The robot's main harness rises through the waist drive, whose hollow shaft spins at 3,000 rpm. We need a guard between the two that turns with the slow turntable.

Datum: the turntable's inner face, and the waist axis. Below that face the shaft has a 29 mm bore from 0.5 to 55.5 mm. A pulley then narrows the way to 26 mm as far as 62.5 mm, and ends at 73 mm. Above the face is a round well, 88.5 mm wide and 5.5 mm deep. Sixteen screw heads stand in it, 7 mm wide and 4 mm high, on a 77 mm circle, the first at 0°. Two M3 threads lie on a 67 mm circle at 101.25° and 281.25°.

The bundle is 9 mm thick, twists 175° each way, and bends sideways as it leaves the top. 200 a year.

The harness rubs inside and a shaft spins outside, so the sleeve is turned from acetal, which slides well and does not cut insulation.

The pulley's 26 mm opening limits the outside. I choose 25 mm, which leaves 0.5 mm a side there and 2 mm in the shaft. With a 2 mm wall the bore is 21 mm, so the 9 mm bundle lies loose and can twist.

The tube reaches 75.5 mm below the face, 2.5 mm beyond the pulley, so no wire can touch a turning edge. Its upper mouth flares to 25.4 mm where the bundle bends away, and the lower edge is eased too.

A 3 mm flange of 87.5 mm diameter fits the well. Sixteen 7.5 mm holes let the screw heads through, so the flange lies flat on the turntable. Two 3.4 mm holes take its own screws.

CAD program (CadQuery, mm):

```python
"""Base sleeve."""

import math
import cadquery as cq


def polar(radius, angle, centre=(0, 0)):
    return centre[0] + radius * math.cos(math.radians(angle)), centre[1] + radius * math.sin(math.radians(angle))


def ring(diameter, count, first=0):
    return [polar(diameter / 2, first + 360 * k / count) for k in range(count)]


CLEAR = {2.5: 2.7, 3: 3.4, 4: 4.5, 5: 5.5, 6: 6.6}
COUNTERBORE = {3: 6, 4: 7.5, 5: 9.5, 6: 11}
SIZE_25 = dict(thick=26, screw=4, out_long=17.5, out_circle=77, out_count=16, pilot=60, pilot_long=6)
BASE_SLEEVE = (26, 21, 2)
SLEEVE_FLANGE = 3


def output_depth(r):
    return r["thick"] + r["out_long"]


def output_holes(r):
    return ring(r["out_circle"], r["out_count"])


def sleeve_holes(r):
    return ring(r["pilot"] + 7, 2, 90 + 180 / r["out_count"])


def turned(*profile):
    """A profile of (radius, z) revolved about z."""
    return cq.Workplane("XZ").polyline(profile).close().revolve(360, (0, 0, 0), (0, 1, 0))


def sleeve(r, beyond, bore, wall):
    """Keeps the harness off the fast hollow shaft. The harness runs loose through it and out of its flared mouth."""
    head = COUNTERBORE[r["screw"]]
    outside, end, tip = bore / 2 + wall, -output_depth(r) - r["pilot_long"] - beyond, (r["out_circle"] + head + 3) / 2
    top = cq.Workplane("XY", origin=(0, 0, SLEEVE_FLANGE))
    return (
        turned((bore / 2 + 0.4, end), (outside - 0.3, end), (outside, end + 0.3), (outside, 0), (tip, 0), (tip, SLEEVE_FLANGE),
               (bore / 2 + 2.2, SLEEVE_FLANGE), (bore / 2 + 0.7, SLEEVE_FLANGE - 1), (bore / 2, 0), (bore / 2, end + 1))
        .copyWorkplane(top)
        .pushPoints(output_holes(r))
        .hole(head, SLEEVE_FLANGE)
        .copyWorkplane(top)
        .pushPoints(sleeve_holes(r))
        .hole(CLEAR[3], SLEEVE_FLANGE)
    )


result = sleeve(SIZE_25, *BASE_SLEEVE)
```
